Base of a 425 g classroom walking robot that also converts to wheels. Datum: servo output axis, midway between the sides; x ahead, z up.

- Two servos, pushed in from outside, cases 40.5 x 20 mm centred at x 10.1, z 0; M3 ear holes on 48 x 10; lead leaves the rear end of the case. Ears seat 41 mm from the middle plane.
- Leg plates on the same faces: M3 at (43.5, ±6.35) and (-54, 0).
- Circuit board above, on four 6.35 mm posts with M3 screws, on 95.25 x 69.85 centred at x -13.1.
- Cell holder 58 x 62.5 x 15 underneath, two M3 screws 30 apart about x -46.8.
- Tail ball, 25 mm, on a 2 mm pin at x -92, z -20.
- Plugs up to 8.4 mm across pass from below to the board.
- Pupils bolt on M3 accessories.
- 2,000 a year; little money for tooling.

Everything hangs from a flat top and two upright sides, so I fold one laser-cut blank of 1.5 mm 5052-H32. A moulding would need a large tool.

The deck's top lies at z 16.9. That leaves 3.65 mm of flat wall between the 41 x 20.5 servo window and the bend. A 3 x 4.5 notch at the window's rear end passes the lead, and the servo's ear covers it afterwards.

The walls reach down to z -14.5, below the lower ear holes. Nose and tail are folded down too, with 2 mm relief slots at the corners so that neighbouring bends don't tear. Two ears, folded back from the tail flange, stand 26.4 mm apart inside and hold the ball's pin.

The post holes end 1.5 mm from the side bends and would pull out of round in folding, so they are drilled afterwards, as are two 6 mm corner holes. The servo windows, 3.65 mm from their bends, and the nose's slots, 3 mm from theirs, are cut in the blank: 3 mm, two thicknesses, keep a cut edge true. This sets the deck's height. With its top 1.4 mm lower, at z 15.5, windows and slots would lie 2.25 and 1.6 mm from their bends, 0.75 and 1.4 mm short, and would be pulled out of shape too. A 14 mm hole takes a grommet with a 10 mm bore for the plugs. M3 slots in deck, nose and walls serve the accessories.

CAD program (FreeCAD, mm):

```python
"""Chassis."""

import math
import FreeCAD as App
import Part
from FreeCAD import Vector

SIDES = (-1, 1)
FRONT, REAR = (1, -1)
SHEET = 1.5
BEND_R = 1.5
FOLD = BEND_R + SHEET
HOLE = 3.2
SERVO_L, SERVO_W = 40.5, 20
SERVO_MID = 10.1  # output axis to the middle of the case
SERVO_HOLES = [(SERVO_MID + x, y) for x in (-24, 24) for y in (-5, 5)]
DECK_Z = 16.9  # high enough to keep the servo windows and the nose's slots two thicknesses or more from their bends
HALF_WIDTH = 41
NOSE_X, TAIL_X = 48.3, -79
FOLD_Z = DECK_Z - FOLD  # where the flat of each flange begins
DECK_HALF = HALF_WIDTH - FOLD
DECK_REAR_HALF = 34
WALL_REAR_X, WALL_REAR_Z, WALL_FRONT_Z, WALL_LOW_Z = -72.3, -2.5, -8, -14.5
WALL_LOW_X = (-30, 41)
RELIEF_W, RELIEF_PAST = 2, 1.5
DECK_MID_X = -10.8
DECK_SLOT, DECK_SLOT_PITCH, DECK_SLOT_Y = 12.7, 25.4, 32
DECK_SPARE = (76.2, 56.6)
FRONT_SLOT_X, FRONT_SLOT_PITCH = 40.2, 22.8
FRONT_HOLE_X = 34.8
CORNER_HOLES, CORNER_HOLE_D = [(-70.3, side * 33) for side in SIDES], 6
NOSE_HALF, NOSE_SHOULDER_Z, NOSE_POINT_Z, NOSE_R = 31.5, 11.5, -11.7, 10
NOSE_SLOT_Z = 9.3  # the nose's slots end two thicknesses short of the bend
NOSE_UPRIGHT = (-2.8, NOSE_SLOT_Z)
NOSE_SLOT_Y, NOSE_SLOT = 12.9, 6.6
NOSE_HOLE = (9.6, 4.4)
TAIL_HALF, TAIL_SHOULDER_Z, TAIL_NECK_Z = 22, 6, -10
EAR_ROOT, EAR_TOP, EAR_LOW, EAR_L = 11.7, -13, -25, 15.5  # ears for the tail ball of the wheeled robot
EAR_HOLE, EAR_HOLE_D = (11.5, -20), 2
GROMMET_X = -8
GROMMET_HOLE = 14
SERVO_WINDOW = (SERVO_L + 0.5, SERVO_W + 0.5)
LEAD_NOTCH = (3, 4.5)  # the servo's lead passes here as the case is pushed in, and the ear covers it
PLATE_R = 3
ROW = 6.35
SIDE_SLOT = 19
REAR_SLOTS = [(-44.5 - 2 * ROW * k, ROW * k) for k in (1, 0, -1)]
PLATE_HOLES = [(43.5, ROW), (43.5, -ROW)]
HOLDER_X = -46.8
HOLDER_SCREW_PITCH = 30
BOARD_X = -13.1
POSTS = [(BOARD_X + end * 95.25 / 2, side * 69.85 / 2) for side in SIDES for end in (FRONT, REAR)]
GRID = 2.54  # default pitch of a field of points; each pattern here sets its own


def grid(columns, rows, x_pitch=GRID, y_pitch=GRID):
    """A centred field of points, row by row from +y."""
    return [((c - (columns - 1) / 2) * x_pitch, ((rows - 1) / 2 - r) * y_pitch) for r in range(rows) for c in range(columns)]


def about(centre, points):
    return [(centre[0] + p[0], centre[1] + p[1]) for p in points]


HOLDER_SCREWS = about((HOLDER_X, 0), grid(2, 1, HOLDER_SCREW_PITCH))


def curves_face(curves):
    return Part.Face(Part.Wire([c.toShape() for c in curves]))


def polygon(points, radius=0, corners=()):
    """A polygon in XY, with the given corners rounded."""
    runs = []  # each corner as its start, middle and end
    for i, point in enumerate(points):
        p = Vector(*point)
        if point not in corners:
            runs.append((p, None, p))
            continue
        back = (Vector(*points[i - 1]) - p).normalize()
        ahead = (Vector(*points[(i + 1) % len(points)]) - p).normalize()
        half_angle = back.getAngle(ahead) / 2
        setback = radius / math.tan(half_angle)
        inward = (back + ahead).normalize()
        runs.append((p + back * setback, p + inward * (radius / math.sin(half_angle) - radius), p + ahead * setback))
    curves = []
    for i, (start, middle, end) in enumerate(runs):
        if middle is not None:
            curves.append(Part.Arc(start, middle, end))
        curves.append(Part.LineSegment(end, runs[(i + 1) % len(runs)][0]))
    return curves_face(curves)


def rounded_rectangle(centre, length, width, radius):
    corners = about(centre, [(-length / 2, -width / 2), (length / 2, -width / 2), (length / 2, width / 2), (-length / 2, width / 2)])
    return polygon(corners, radius, corners)


def disc(centre, diameter):
    return Part.Face(Part.Wire(Part.makeCircle(diameter / 2, Vector(*centre))))


def slot(centre, pitch, width, upright=False):
    """A slot in XY, with pitch between the centres of its ends."""
    along = Vector(0, 1, 0) if upright else Vector(1, 0, 0)
    across = Vector(-along.y, along.x, 0) * (width / 2)
    a = Vector(*centre) - along * (pitch / 2)
    b = Vector(*centre) + along * (pitch / 2)
    tip = along * (width / 2)
    return curves_face([
        Part.LineSegment(a - across, b - across),
        Part.Arc(b - across, b + tip, b + across),
        Part.LineSegment(b + across, a + across),
        Part.Arc(a + across, a - tip, a - across),
    ])


def both_sides(half):
    """A half outline and its mirror image about the sketch's y axis."""
    return [*half, *[(-u, v) for u, v in reversed(half) if u]]


def deck_face():
    """The flat of the deck, in x and y."""
    half = [(NOSE_X - FOLD, NOSE_HALF + RELIEF_W / 2), (NOSE_X, NOSE_HALF + RELIEF_W / 2), (NOSE_X, DECK_HALF), (WALL_REAR_X - RELIEF_W, DECK_HALF),
            (TAIL_X, DECK_REAR_HALF), (TAIL_X, TAIL_HALF + RELIEF_W / 2), (TAIL_X + FOLD, TAIL_HALF + RELIEF_W / 2)]
    face = polygon([*half, *[(x, -y) for x, y in reversed(half)]])
    cuts = []
    for x, y in ((NOSE_X, NOSE_HALF), (TAIL_X, TAIL_HALF)):
        cuts += [slot((x, side * (y + RELIEF_W / 2)), 2 * (FOLD + RELIEF_PAST) - RELIEF_W, RELIEF_W) for side in SIDES]
    cuts += [slot(p, DECK_SLOT, HOLE) for p in about((DECK_MID_X, 0), grid(3, 2, DECK_SLOT_PITCH, 2 * DECK_SLOT_Y))]
    cuts += [slot(p, DECK_SLOT, HOLE, upright=True) for p in about((FRONT_SLOT_X, 0), grid(1, 3, y_pitch=FRONT_SLOT_PITCH))]
    cuts += [disc(p, HOLE) for p in (*POSTS, *HOLDER_SCREWS, (FRONT_HOLE_X, 0), *about((DECK_MID_X, 0), grid(2, 2, *DECK_SPARE)))]
    cuts += [disc(p, CORNER_HOLE_D) for p in CORNER_HOLES]
    cuts.append(disc((GROMMET_X, 0), GROMMET_HOLE))
    return face.cut(cuts).Faces[0]


def wall_face():
    """The flat of a side wall, in x and z."""
    low = [(WALL_REAR_X, WALL_REAR_Z), *[(x, WALL_LOW_Z) for x in WALL_LOW_X], (NOSE_X, WALL_FRONT_Z)]
    face = polygon([(WALL_REAR_X, FOLD_Z), *low, (NOSE_X, FOLD_Z)], PLATE_R, low)
    face = face.cut(rounded_rectangle((SERVO_MID, 0), *SERVO_WINDOW, SHEET / 2))
    face = face.cut(rounded_rectangle((SERVO_MID - SERVO_WINDOW[0] / 2, 0), 2 * LEAD_NOTCH[0], LEAD_NOTCH[1], SHEET))
    cuts = [disc(p, HOLE) for p in (*SERVO_HOLES, *PLATE_HOLES)]
    cuts += [slot(p, SIDE_SLOT, HOLE) for p in REAR_SLOTS]
    return face.cut(cuts).Faces[0]


def nose_face():
    """The flat of the front flange, in y and z."""
    face = polygon(both_sides([(0, NOSE_POINT_Z), (NOSE_HALF, NOSE_SHOULDER_Z), (NOSE_HALF, FOLD_Z)]), NOSE_R, [(0, NOSE_POINT_Z)])
    cuts = [slot((0, sum(NOSE_UPRIGHT) / 2), NOSE_UPRIGHT[1] - NOSE_UPRIGHT[0], HOLE, upright=True)]
    cuts += [slot((side * NOSE_SLOT_Y, NOSE_SLOT_Z), NOSE_SLOT, HOLE) for side in SIDES]
    cuts += [disc((side * NOSE_HOLE[0], NOSE_HOLE[1]), HOLE) for side in SIDES]
    return face.cut(cuts).Faces[0]


def tail_face():
    """The flat of the rear flange, in y and z."""
    return polygon(both_sides([(EAR_ROOT, EAR_LOW), (EAR_ROOT, TAIL_NECK_Z), (TAIL_HALF, TAIL_SHOULDER_Z), (TAIL_HALF, FOLD_Z)]),
                   PLATE_R, both_sides([(EAR_ROOT, TAIL_NECK_Z), (TAIL_HALF, TAIL_SHOULDER_Z)]))


def ear_face():
    """The flat of a tail ear, from its bend rearward and in z."""
    face = polygon([(0, EAR_LOW), (EAR_L, EAR_LOW), (EAR_L, EAR_TOP), (0, EAR_TOP)], PLATE_R, [(EAR_L, EAR_LOW), (EAR_L, EAR_TOP)])
    return face.cut(disc(EAR_HOLE, EAR_HOLE_D)).Faces[0]


def bend_section(centre, first, second):
    """A quarter bend about centre, between two directions."""
    middle = (first + second).normalize()
    return curves_face([
        Part.Arc(centre + first * FOLD, centre + middle * FOLD, centre + second * FOLD),
        Part.LineSegment(centre + second * FOLD, centre + second * BEND_R),
        Part.Arc(centre + second * BEND_R, centre + middle * BEND_R, centre + first * BEND_R),
        Part.LineSegment(centre + first * BEND_R, centre + first * FOLD),
    ])


def placed(face, origin, rotation):
    return face.transformed(App.Placement(origin, rotation).toMatrix())


deck, wall, nose, tail, ear = deck_face(), wall_face(), nose_face(), tail_face(), ear_face()
up = Vector(0, 0, 1)
wall_turn = App.Rotation(Vector(1, 0, 0), 90)
flange_turn = App.Rotation(Vector(0, 1, 0), up, Vector(1, 0, 0), "XYZ")
ear_turn = App.Rotation(Vector(-1, 0, 0), up, Vector(0, 1, 0), "XYZ")

chassis = [deck.translated(Vector(0, 0, DECK_Z)).extrude(Vector(0, 0, -SHEET))]
for side in SIDES:
    bend = bend_section(Vector(WALL_REAR_X, side * DECK_HALF, FOLD_Z), Vector(0, side, 0), up)
    chassis.append(bend.extrude(Vector(NOSE_X - WALL_REAR_X, 0, 0)))
    chassis.append(placed(wall, Vector(0, side * HALF_WIDTH, 0), wall_turn).extrude(Vector(0, -side * SHEET, 0)))
for end, x, half, flange in ((FRONT, NOSE_X, NOSE_HALF, nose), (REAR, TAIL_X, TAIL_HALF, tail)):
    bend = bend_section(Vector(x - end * FOLD, -half, FOLD_Z), Vector(end, 0, 0), up)
    chassis.append(bend.extrude(Vector(0, 2 * half, 0)))
    chassis.append(placed(flange, Vector(x, 0, 0), flange_turn).extrude(Vector(-end * SHEET, 0, 0)))
for side in SIDES:
    bend = bend_section(Vector(TAIL_X - BEND_R, side * EAR_ROOT, EAR_LOW), Vector(1, 0, 0), Vector(0, side, 0))
    chassis.append(bend.extrude(Vector(0, 0, EAR_TOP - EAR_LOW)))
    chassis.append(placed(ear, Vector(TAIL_X - BEND_R, side * (EAR_ROOT + BEND_R), 0), ear_turn).extrude(Vector(0, side * SHEET, 0)))

result = chassis[0].multiFuse(chassis[1:]).removeSplitter()
Part.show(result)
```
